Keep grass and fingers off the top and back of a robot mower's left rear tyre, which is 324 mm across, 62 mm wide and heavily studded. The guard stands outdoors, gets kicked and leaned on, and is built 2,000 times a year. From the centre of the tyre (x back, z up, mm), it is held by a metal stay whose outer face lies 39 towards the machine's middle. The stay has two M4 threads, at x -21, z 162 and at x 124, z 100, screwed from the tyre's side.

A guard held at only two points must be stiff and tough in itself, so it is moulded in PA6-GF30.

It is a band 2.6 mm thick and about 50 mm wide, at 180 mm radius. It runs from just ahead of the tyre's top down to near axle height at the back. The band is crowned across its width, with 48 mm radius, which stiffens it far more than a flat strip of the same thickness. The crown stands at least 11 mm off the tread and the edges about 5 mm, room for the studs to pass with some dirt.

The stay lies inboard of the tyre, so at each screw a pad carries the band sideways past the tyre's edge and ends in a flat lug, about 4 mm thick, against the stay. The lugs have 4.5 mm holes for the M4 screws. Only 4 mm is left between lug and tyre, the tightest spot of all, so the screws need button heads: these are 2.2 mm high and clear the studs by 1.8 mm. A cap head, 4 mm high, would touch them.

The band's ends have 22 mm corners and its lower edges are blunted, since hands and legs meet them.

The part in CadQuery (millimetres):

```python
"""Left arch.

The origin lies in the tyre's middle plane, 4 mm ahead of the tyre's centre. z is the line the arch is moulded on
and leans 28 degrees back from upright; x runs back and down, and y toward the machine's middle.
The right arch is drawn first, with y outward, and then mirrored.
"""

import math
import cadquery as cq

SIDES = (-1, 1)  # left, right
REAR_Y = 206  # half the rear track


def drafted(x0, x1, y0, y1, r, root, tip, slope):
    """A rounded oblong at the height root, which narrows toward the height tip."""
    height = tip - root
    inset = slope * height
    low = cq.Sketch().rect(x1 - x0, y1 - y0).vertices().fillet(r)
    high = cq.Sketch().rect(x1 - x0 - 2 * inset, y1 - y0 - 2 * inset).vertices().fillet(r - inset)
    return (
        cq.Workplane("XY", origin=((x0 + x1) / 2, (y0 + y1) / 2, root))
        .placeSketch(low, high.moved(cq.Location(cq.Vector(0, 0, height))))
        .loft(ruled=True)
    )


MOUNT_Y = 158
FLANGE_T = 4
ARCH_R = 180
ARCH_CROWN = 48
ARCH_T = 2.6
ARCH_TILT = 62
ARCH_ENDS = (-149, 139)
ARCH_EDGE = 0.5  # blunts the band's lower edge
ARCH_LUGS = (96, 38)
LUG_R = 163
STAY_T = 5
LUG_Y = MOUNT_Y + FLANGE_T + STAY_T - REAR_Y


def crown(t):
    """The arch's crowned band, and all inside it, t under its skin."""
    r = ARCH_CROWN - t
    arc = [(ARCH_R - ARCH_CROWN + math.sqrt(r * r - y * y), y) for y in (-27, 0, 27)]
    return (
        cq.Workplane("XY")
        .moveTo(*arc[0])
        .threePointArc(arc[1], arc[2])
        .lineTo(arc[2][0], 60)
        .lineTo(0, 60)
        .lineTo(0, -60)
        .lineTo(arc[0][0], -60)
        .close()
        .revolve(360, (0, 0, 0), (0, 1, 0))
        .rotate((0, 0, 0), (0, 1, 0), 90)
    )


def make_right_arch():
    arch = (
        crown(0)
        .intersect(drafted(-ARCH_ENDS[1], -ARCH_ENDS[0], -25.5, 25.5, 22, 92, 185, 0.012))
        .cut(crown(ARCH_T))
    )
    arch = arch.faces("%TORUS").faces("<Z").edges().fillet(ARCH_EDGE)

    for angle in ARCH_LUGS:
        x0, x1 = (174 * math.sin(math.radians(ARCH_TILT - angle + way * 7.5)) for way in SIDES)
        pad = crown(-1.8).intersect(drafted(x0, x1, LUG_Y, 10, 3, 120, 185, 0.012)).cut(crown(ARCH_T))
        arch = arch.union(pad)

    lug = (
        cq.Workplane("XZ", origin=(0, LUG_Y, 0))
        .polyline([(-19, 171), (-6, 155), (6, 155), (19, 171), (0, 172)])
        .close()
        .moveTo(0, LUG_R)
        .circle(4.5 / 2)
        .extrude(-5)
    )
    slope = (
        cq.Workplane("XY")
        .box(60, 5, 40, centered=(True, False, True))
        .rotate((0, 0, 0), (1, 0, 0), -1)
        .translate((0, LUG_Y + 4, LUG_R))
    )
    lug = lug.cut(slope)
    for angle in ARCH_LUGS:
        arch = arch.union(lug.rotate((0, 0, 0), (0, 1, 0), ARCH_TILT - angle))
    return arch


result = make_right_arch().mirror("XZ")
```
